Seen from the front, this part closes the underside of a water station's pouring head, and it carries the spout. Datum: spout axis, z = 0 at the head's lower edge, y rearwards, mm.
- Head opening: x ±58.3, from y −25.3 back to a wall at y 46; front corners of radius 21.5.
- Spout: 15.6 across at z 5, tapering down through this part. Two ears with their undersides at z 5 take 2.9 screws at x ±23.
- Steam vent: a tube 6.4 across at y 10.5, ending at z −7. The part must stay above that end.
- Fixing: 3.5 screws come down through housing lugs, whose undersides are at z 11, at x ±43, y 30.
- Steam and hot splashes reach it from below; it is wiped often.
- It should look like bronze metal.
- 60,000 are needed a year.

ABS takes paint well, so the bezel is injection-moulded in it and painted bronze. Whether it keeps its shape beside the steam vent is to be tested.

- The plate is 2.5 mm thick and leaves 0.3 mm to the head at front and sides.
- Round the spout it drops 6 mm as a hollow bulge, 70 × 48 mm. This gives depth for the spout's screw bosses, 8.5 mm high, and still ends 1 mm above the vent's mouth, so steam leaves below the plate.
- The holes are 16.5 mm for the spout and 7 mm for the vent, so neither tube rubs on the paint.
- Two larger bosses rise to the housing lugs. The screws that hold the head end in them, so they clamp the bezel as well and no screw shows from below.

CAD program (CadQuery, mm):

```python
"""Spout bezel, drawn where it sits in the station: the brief's datum lies at x -49, y 24, z 253."""

from math import radians, tan
import cadquery as cq

HALF = 112
DRAFT = 0.5  # the upright walls lean so far
THIN = 2.5
PLAY = 0.3
BOTTOM = 9
SPLIT_X = 14
CUP_Y = 68
HEAD_R = 24
CUP_X = (SPLIT_X - HALF) / 2
HEAD_Z, HEAD_FRONT, BEZEL_DROP, BEZEL_W = 253, -6, 6, 70
LUG_Z = 264
LUG_Y = 54
LUG_X = 43
LUG_T = 3.5
SPOUT_Y = 24
SPOUT_Z = 258
SPOUT_EAR = 23
VENT_Y = 10.5
VENT_D = 6.4
SMALL = (2.9, 9.5, 5.5, 2.4, 2.3, 6.2)
LARGE = (3.5, 13, 6.6, 2.9, 2.8, 7.4)
UPRIGHT = "not(<Z or >Z)"


def lean(height, draft=DRAFT):
    return abs(height) * tan(radians(draft))


def pad(w, l, x, y, z0, z1, draft=DRAFT):
    """A block centred on x, y, from z0 to z1, narrowing by the draft."""
    far = 2 * lean(z1 - z0, draft)
    return (
        cq.Workplane("XY", origin=(x, y, z0))
        .rect(w, l)
        .workplane(offset=z1 - z0)
        .rect(w - far, l - far)
        .loft(ruled=True)
    )


def pin(d, z0, depth, places, draft):
    """Round pins or holes going down from z0, d across at z0."""
    cone = cq.Solid.makeCone(d / 2, d / 2 - lean(depth, draft), depth, dir=cq.Vector(0, 0, -1))
    return (
        cq.Workplane("XY", origin=(0, 0, z0))
        .pushPoints(places)
        .eachpoint(lambda loc: cone.moved(loc), useLocalCoordinates=True)
    )


def bosses(body, seats, top, under, height, screw=SMALL):
    """Feature: a boss with its pilot hole below each screw seat; under is what the screw clamps."""
    pilot = max(screw[1] + 0.8, under + height - 1) - under
    body = body.union(pin(screw[5], top, height, seats, -DRAFT))
    return body.cut(pin(screw[4], top, pilot, seats, DRAFT))


SPOUT_EARS = [(CUP_X + x, SPOUT_Y) for x in (-SPOUT_EAR, SPOUT_EAR)]
POST_SEATS = [(CUP_X + x, LUG_Y) for x in (-LUG_X, LUG_X)]

# the plate fits inside the head's leaning walls
gap = THIN + PLAY + lean(HEAD_Z - BOTTOM)
front, rear = HEAD_FRONT + gap, CUP_Y + 1.5
plate = pad(HALF + SPLIT_X - 2 * gap, rear - front, CUP_X, (front + rear) / 2, HEAD_Z, HEAD_Z + THIN)
plate = plate.edges(UPRIGHT).edges(">Y").fillet(1)
plate = plate.edges(UPRIGHT).edges("<Y").fillet(HEAD_R - THIN - PLAY)

bulge = (
    pad(BEZEL_W, 48, CUP_X, SPOUT_Y, HEAD_Z, HEAD_Z - BEZEL_DROP, 3)
    .edges(UPRIGHT).fillet(16)
    .faces("<Z").edges().fillet(1.5)
)
hollow = (
    pad(BEZEL_W - 2 * THIN, 48 - 2 * THIN, CUP_X, SPOUT_Y, HEAD_Z + THIN, HEAD_Z - BEZEL_DROP + THIN, 3)
    .edges(UPRIGHT).fillet(16 - THIN)
)

spout = cq.Workplane("XY", origin=(CUP_X, SPOUT_Y, SPOUT_Z))
bezel = (
    plate.union(bulge)
    .cut(hollow)
    .cut(spout.circle(16.5 / 2).extrude(-20))
    .cut(spout.center(0, VENT_Y).circle(VENT_D / 2 + PLAY).extrude(-20))
)
bezel = bosses(bezel, SPOUT_EARS, SPOUT_Z, THIN, SPOUT_Z - HEAD_Z + BEZEL_DROP - THIN)
bezel = bosses(bezel, POST_SEATS, LUG_Z, THIN + LUG_T, LUG_Z - HEAD_Z - THIN, LARGE)

result = bezel
```
